At the output of a robot wrist, a crossed roller bearing has to be clamped in its housing and sealed toward the outside. One piece should do both; 150 a year.

Datum: the housing's front face and the output axis, positive outward.
- The bearing's outer ring is 100 mm in diameter. Its front lies at −1.3 mm, in a bore of the same size.
- The housing's front is 111 mm square with 28 mm corners. It has eight M5 threads at (±46, ±33) and (±33, ±46).
- A lip seal 75 × 90 × 6 runs on the output shaft and must be concentric with the bearing.
- A tool flange, 96 mm across, rotates with its back at +6.7 mm.

The load tilts the bearing with up to 360 N m. Coolant spray outside, grease inside.

Only 6.7 mm are free in front of the housing, so this is a thin plate with a short pilot. It is milled from 6061-T6: the front with the outline first, then the pilot, and painted, with pilot and seal bore masked.

The pilot is 99.94 mm across and enters the bearing's own bore, which centres the seal on the bearing. It is 1.5 mm long. With the bearing at −1.3, the plate lies 0.2 mm off the housing, so the screws clamp the ring first. Under 1 kN a screw then bends the thin plate until its rim touches the housing, and of any further pull about half goes to the ring. A bead of flange sealant round the pilot closes the gap to the coolant.

The plate is 5.5 mm thick. With the pilot that gives the seal a 90 mm bore, 7 mm deep, for its 6 mm width. The front ends 1 mm behind the tool flange.

The tilting moment pulls up to 2 × 360 / (8 × 0.0566) = 1.6 kN on one M5 screw. Tightened to 5 N m, a screw pulls about 5 / (0.2 × 0.005) = 5 kN, and the half that clamps the ring, 2.5 kN, is still more than that. Their heads aren't sunk: they begin 52 mm from the axis, outside the flange's 48.

The model, in CadQuery:

```python
"""Retainer for the bearing of J6, the wrist's output axis. Its pilot clamps the bearing's outer ring, and centres the seal in its bore.
x runs outward along the output axis from the wrist's centre; the housing's front lies at x = 73.3."""

import cadquery as cq

CLEAR = {3: 3.4, 4: 4.5, 5: 5.5, 6: 6.6, 8: 9, 10: 11, 12: 13.5, 16: 18}
LEAD_IN = 0.4  # on milled bores


def grid(us, vs):
    return [(u, v) for u in us for v in vs]


def both(v):
    return -v, v


J6_BEARING = (70, 100, 13)
J6_X = 59
J6_FRONT = J6_X + J6_BEARING[2]
OUTPUT_SEAL, RETAINER_PILOT, RETAINER_T = (75, 90, 6), 1.5, 7  # lip seal; length of the pilot; thickness with the pilot
NOSE = 55.5
NOSE_ROUND = 28
RETAINER_SCREWS = grid(both(46), both(33)) + grid(both(33), both(46))


def nose_outline(x):
    return cq.Sketch().rect(2 * NOSE, 2 * NOSE).vertices().fillet(NOSE_ROUND)


def retainer_pilot():
    return cq.Workplane("YZ", origin=(J6_FRONT, 0, 0)).circle((J6_BEARING[1] - 0.06) / 2).extrude(RETAINER_PILOT)


back, front = J6_FRONT + RETAINER_PILOT, J6_FRONT + RETAINER_T
plate = (
    cq.Workplane("YZ", origin=(back, 0, 0))
    .placeSketch(nose_outline(back))
    .extrude(front - back)
    .union(retainer_pilot())
)

# A seat with its lead-in.
plate = (
    plate.faces(">X").workplane(origin=(0, 0, 0))
    .hole(OUTPUT_SEAL[1])
    .faces(">X").edges(cq.selectors.RadiusNthSelector(-1))
    .chamfer(LEAD_IN)
)

plate = (
    plate.faces(">X").workplane(origin=(0, 0, 0))
    .pushPoints(RETAINER_SCREWS)
    .hole(CLEAR[5])
)

result = plate
```
